A pallet dispenser reads the height of its lifting carriage with four inductive switches. They need one fixed mount inside the cabinet.

- Datum: x = 0 at the side face of the carriage's steel vane, which occupies positive x; y = 0 at the rear faces of the cabinet's front cross tubes; z from the floor.
- Cross tubes to fix to: z = 1,140 to 1,190 and 1,510 to 1,610. Another tube's face lies in the same plane from 795 to 895.
- Switches: M12 × 1 barrels, 62 mm long, threaded for 50 mm, each with two nuts. They look along +x at y = 30 and z = 915, 1,220, 1,400 and 1,505.
- The sensing face stands 2.5 mm from the vane; the range is 4 mm, and the gap must be adjustable.
- The vane sweeps the space behind y = 14.
- Load: switches and their cables only.
- 30 a year.

Four switches in one line want one straight mount, so their heights are set by drilling and not by four separate brackets. I use a 50 × 50 × 4 mm angle in S235, sawn to 750 mm, from z = 850 to 1,600.

One leg lies flat on the cross tubes and is welded to the two upper ones. The other stands out rearward beside the vane, 26 mm from it, and carries the switches. The lower end runs on to the third tube's face, which backs it up near the lowest switch.

The holes are 12.5 mm, 30 mm from the angle's heel, which leaves 20 mm to the free edge for the nuts. Each barrel passes through the 4 mm leg between its two nuts, so the 2.5 mm gap is set by turning them. The angle is coated with the welded frame.

The part in build123d (millimetres):

```python
"""Switch rail.

x runs rearward from the cross tubes' faces (the brief's y); y runs away from the vane,
from 26 mm off its face (the brief's x = -26); z is measured from the floor.
"""

from build123d import *

Y = Vector(0, 1, 0)
CUT = Mode.SUBTRACT


def box_section(w, h, wall):
    return {"type": "box", "w": w, "h": h, "wall": wall, "r": wall + 2}


CROSS_TUBE = box_section(50, 50, 4)
WALL = 4
LIFT_WORK = (-160, 85)
OVERTRAVEL = 20
LIFT_RANGE = (LIFT_WORK[0] - OVERTRAVEL, LIFT_WORK[1] + OVERTRAVEL)
FLAG_Z = 1400
SWITCH_RAIL = {"type": "angle", "w": 50, "h": 50, "wall": 4}
SWITCH_RAIL_ZS = (850, 1600)
SWITCH_Y = 80
SWITCH_ZS = (FLAG_Z + LIFT_RANGE[0], FLAG_Z, FLAG_Z + LIFT_RANGE[1])
LIMIT_Z = 915
SENSOR_HOLE = 12.5


def rectangle(u, v, radius=0, mode=Mode.ADD):
    with Locations((sum(u) / 2, sum(v) / 2)):
        size = abs(u[1] - u[0]), abs(v[1] - v[0])
        RectangleRounded(*size, radius, mode=mode) if radius else Rectangle(*size, mode=mode)


def bosses(d, points, along, length, mode=Mode.ADD):
    with Locations(*[Plane(origin=p, z_dir=along) for p in points]):
        Cylinder(d / 2, length, align=(Align.CENTER, Align.CENTER, Align.MIN), mode=mode)


def holes(d, points, along, depth):
    bosses(d, points, along, depth, CUT)


def stock(section, axis, start, end):
    """A length of bar, tube, angle or channel along X, Y or Z."""
    kind, w, h, wall = (section.get(k) for k in ("type", "w", "h", "wall"))
    with BuildSketch({"X": Plane.YZ, "Y": Plane.ZX, "Z": Plane.XY}[axis].offset(start)) as outline:
        if kind == "box":
            RectangleRounded(w, h, section["r"])
            RectangleRounded(w - 2 * wall, h - 2 * wall, section["r"] - wall, mode=CUT)
        elif kind == "rect":
            Rectangle(w, h)
        elif kind == "angle":
            rectangle((0, w), (0, h))
            rectangle((wall, w), (wall, h), mode=CUT)
        elif kind == "channel":
            rectangle((-w / 2, w / 2), (0, h))
            rectangle((wall - w / 2, w / 2 - wall), (wall, h), mode=CUT)
        else:
            Circle(section["d"] / 2)
            if wall:
                Circle(section["d"] / 2 - wall, mode=CUT)
    extrude(outline.sketch, end - start)


with BuildPart() as p:
    stock(SWITCH_RAIL, "Z", *SWITCH_RAIL_ZS)
    holes(SENSOR_HOLE, [(SWITCH_Y - CROSS_TUBE["w"], 0, z) for z in (LIMIT_Z, *SWITCH_ZS)], Y, WALL)

result = p.part
```
